The deck plate carries the two tray uprights of an indoor delivery robot and sits on four posts. 1,000 a year.

Dimensions are from its centre, across × fore-aft:
- Uprights: 198 mm wide, inner faces 224 mm fore and aft. Four M6 screws each, at ±50 and ±78, 241.5 mm out.
- Upright feet: M5 screws at ±30, 193 and 208 mm fore and aft.
- Posts: M8 bolts at ±80, 45 mm ahead and 165 mm behind.
- Two stiffening bars on top at ±80, ending 220 mm fore and aft. M5 screws 90, 150 and 210 mm ahead and 210 mm behind.
- A cable connector rises 35 mm ahead, in a rubber collar for a 54 mm hole in 5 mm sheet.
- The surrounding cover is 473 × 523 mm inside, with bowed sides and R79 corners.

Each upright brings 300 N down and, when pushed, 70 N m. Hands reach the outer edge and the connector's hole.

The plate is flat with many holes, so it is laser-cut in one go from 5052-H32 and anodised. Every screw hole is a clearance hole; no thread has to be cut.

The collar calls for 5 mm sheet, and the load agrees. The weakest place is the 4 mm strip between an upright and the ends of the bars. Taking only the upright's width, 198 × 5² / 6 = 825 mm³, so 70 N m gives 85 MPa, about half the proof stress of this alloy. Farther in, the bars take the bending.

The outline follows the cover with about 1 mm of clearance all round, at 471 × 521 mm. That gives the feet and upright screws as much plate around them as the cover allows.

Laser edges are sharp, so the outline and the connector's hole get a 0.3 mm chamfer on both faces. The screw holes are too small for a finger and stay as cut.

The part in CadQuery (millimetres):

```python
"""Deck plate."""

from math import asin, cos, degrees, radians, sin
import cadquery as cq

WIDTH = 500
LENGTH = 550
CORNER_R, CROWN = 92, 18
CORNER_X, CORNER_Y = WIDTH / 2 - CORNER_R - CROWN, LENGTH / 2 - CORNER_R - CROWN
CLEAR = {3: 3.4, 4: 4.5, 5: 5.5, 6: 6.6, 8: 9}  # clearance holes by thread
EDGE_BREAK = 0.3  # chamfer on the cut edges of trays and plates that a hand can reach
UPRIGHT_T = 25
UPRIGHT_Y = 236.5
INNER_Y = UPRIGHT_Y - UPRIGHT_T / 2
PORTS = (-78, -50, 50, 78)
PORT_Y = -5
TRAY_SCREWS = 60
DECK_PLATE_T, DECK_PLATE_INSET = 5, 14.5
RAIL_X = 80
DECK_POST_Y, RAIL_SCREW_Y = (-45, 165), (-210, -150, -90, 210)
DECK_POSTS, RAIL_SCREWS = ([(s * RAIL_X, y) for s in (-1, 1) for y in ys] for ys in (DECK_POST_Y, RAIL_SCREW_Y))
FOOT_SCREWS = (16, 31)
TRUNK_AT = (0, -35)
TRUNK_HOLE = 54


def plan_arcs():
    """The eight arcs of the plan, anticlockwise from the front: centre, radius, first angle, span."""
    end, side = ((CROWN**2 + c**2) / (2 * CROWN) for c in (CORNER_X, CORNER_Y))
    a, b = degrees(asin(CORNER_X / end)), degrees(asin(CORNER_Y / side))
    half = [((0, end - CORNER_Y - CROWN), end + CORNER_R, -90 - a, 2 * a), ((CORNER_X, -CORNER_Y), CORNER_R, -90 + a, 90 - a - b),
            ((CORNER_X + CROWN - side, 0), side + CORNER_R, -b, 2 * b), ((CORNER_X, CORNER_Y), CORNER_R, b, 90 - a - b)]
    return half + [((-x, -y), r, first + 180, span) for (x, y), r, first, span in half]


def plan(inset):
    def at(centre, radius, angle):
        return centre[0] + radius * cos(radians(angle)), centre[1] + radius * sin(radians(angle))

    arcs = [(centre, radius - inset, first, span) for centre, radius, first, span in plan_arcs()]
    outline = cq.Workplane("XY").moveTo(*at(*arcs[0][:3]))
    for centre, radius, first, span in arcs:
        outline = outline.threePointArc(at(centre, radius, first + span / 2), at(centre, radius, first + span))
    return outline.close()


def upright_bolts():
    return [(x, s * (UPRIGHT_Y - PORT_Y)) for s in (-1, 1) for x in PORTS]


def foot_screws():
    return [(sx * TRAY_SCREWS / 2, sy * (INNER_Y - y)) for sy in (-1, 1) for sx in (-1, 1) for y in FOOT_SCREWS]


# the outline and the trunk hole are the edges that a finger reaches
piece = (
    plan(DECK_PLATE_INSET)
    .moveTo(*TRUNK_AT)
    .circle(TRUNK_HOLE / 2)
    .extrude(DECK_PLATE_T)
    .faces("|Z")
    .edges()
    .chamfer(EDGE_BREAK)
)

for spots, d in ((upright_bolts(), CLEAR[6]), (DECK_POSTS, CLEAR[8]), (RAIL_SCREWS + foot_screws(), CLEAR[5])):
    piece = piece.cut(cq.Workplane("XY").pushPoints(spots).circle(d / 2).extrude(DECK_PLATE_T))

result = piece
```
